At the tail of our robot two charging plates meet a dock. I need the insulating piece that holds them in the body panel.

Datum: middle of the panel's opening, on the outer face. The panel is upright, 3 mm thick and curved to a 298 mm outer radius; the opening is about 114 wide and 29 high. The two brass plates are flat, 44 x 24 mm and 3 mm thick, centred 30 mm to either side, and must stand clear of the curved panel. Each has two M3 screws 26 mm apart, in brass sleeves 6 mm across and 18 long, which also carry the 15 A inward to the cables. A 10 mm infrared receiver looks out between the plates. The robot backs against sprung pins many times a week, so the push must go into the panel. Yearly need: 200, indoors.

The piece joins a flat contact face to a round panel and has to insulate, so its shape is easy to print and dear to tool for 200 a year. I print it in dark PA12.

A body of 112 x 28 mm passes through the opening. Around it a rim, 126 x 35 mm, rests on the outside of the panel. Its back is hollowed to a 298.2 mm radius, so it bears all round and takes the push of the dock's pins, and it gives a face for glue.

The front is flat and stands 6 mm proud of the panel at the middle, so both plates lie clear of the curve. From front to back the body is 18 mm deep, the same as the sleeves. The screws therefore clamp brass on brass, and the nylon can't creep and loosen them. Sleeve holes are 6.3 mm and the receiver's is 10.3, with over 8 mm of nylon between them.

The part in CadQuery (millimetres):

```python
"""Dock block. Drawn in its place on the robot: x runs across, y out of the panel and z up. The brief's datum lies at (0, 350, 339)."""

import cadquery as cq

BODY_R = 298
TAIL_Y = 52
SHELL_TOP = 427
DECK_T = 3
DECK_Z = SHELL_TOP + DECK_T
DOCK_Z = 339
DOCK_Y = (338, 356)
DOCK_SIZE = (112, 28)
CONTACT_X = 30
CONTACT_SPAN = 26
CONTACT_SCREWS = [(x + i * CONTACT_SPAN / 2, 0) for x in (CONTACT_X, -CONTACT_X) for i in (1, -1)]
CONTACT_SLEEVE_D = 6
BEACON_D = 10


def rounded(size, radius, depth):
    """A block with rounded corners, from the dock's outer face inwards."""
    return (
        cq.Workplane("XZ", origin=(0, DOCK_Y[1], DOCK_Z))
        .box(*size, depth, centered=(True, True, False))
        .edges("|Y")
        .fillet(radius)
    )


depth = DOCK_Y[1] - DOCK_Y[0]
body = cq.Workplane("XY", origin=(0, TAIL_Y, 0)).circle(BODY_R + 0.2).extrude(DECK_Z)

dock = (
    rounded((DOCK_SIZE[0] + 14, DOCK_SIZE[1] + 7), 6, 18)
    .cut(body)
    .union(rounded(DOCK_SIZE, 3, depth))
    .pushPoints(CONTACT_SCREWS)
    .circle((CONTACT_SLEEVE_D + 0.3) / 2)
    .cutBlind(depth)
    .pushPoints([(0, 0)])
    .circle((BEACON_D + 0.3) / 2)
    .cutBlind(depth)
)

result = dock
```
